Three sloping trays for 8 kg power fuses need a support across their front ends. It passes under all three phases of a 5 kV circuit. Datum: the middle of its top face.

- It spans two upright boards whose inner faces are 420 mm apart.
- Six tray floors, 3.2 thick, lie on it, with countersunk holes for M5 screws at 46.4, 89.6 and 185 mm to each side, all in one line.
- At 185 mm a steel bracket, 36 wide, lies under each end; the screw there must reach it.
- The three fuses may rest wholly on this part for a moment, 240 N in all.
- It must insulate, and resist tracking.
- 400 a year.

Metal is out between live phases, so the bar is glass-polyester laminate, which resists tracking. Sawn from plate, it needs only drilling and tapping.

It is 420 long, 38 wide and 15.88 thick. The thickness serves the screws: the inner four holes are tapped M5, and a 16 mm screw through a 3.2 mm tray still finds 12.8 mm of thread, which laminate needs more than steel does. The outer two holes are 5.5 mm clearance, so their screws pass on into the brackets.

Strength follows easily. About 80 N lands near each inner pair of trays, 117 mm from the bracket's screw. Over a section of 33 × 15.88² / 6, with a hole taken off, that bends it with 7 MPa.

The model, in OpenSCAD:

```openscad
// Tie bar. Its top face lies at z = 0 and its front edge at y = 0, so the brief's datum is at [0, TIE_BAR_W / 2, 0].

$fn = 96;

BOARD = 3.2;  // glass-polyester barrier sheet
CLEAR_5 = 5.5;  // clearance hole, ISO 273 medium
BARRIER_X = 210;
INNER_X = 68;
TIE_BAR_W = 38;
TIE_BAR_T = 15.88;
TRAY_X = 205;
TRAY_SCREW_X = 20;
SIDES = [-1, 1];
TRAY_SCREWS_X = [
    [for (s = SIDES, t = SIDES) s * INNER_X + t * (BOARD / 2 + TRAY_SCREW_X)],
    [for (s = SIDES) s * (TRAY_X - TRAY_SCREW_X)]
];  // inner, outer
eps = 0.01;

// Holes down through the bar, along its middle
module holes(diameter, row) {
    for (x = row)
        translate([x, TIE_BAR_W / 2, -TIE_BAR_T - eps])
            cylinder(d = diameter, h = TIE_BAR_T + 2 * eps);
}

difference() {
    translate([-BARRIER_X, 0, -TIE_BAR_T])
        cube([2 * BARRIER_X, TIE_BAR_W, TIE_BAR_T]);
    holes(5, TRAY_SCREWS_X[0]);
    holes(CLEAR_5, TRAY_SCREWS_X[1]);
}
```
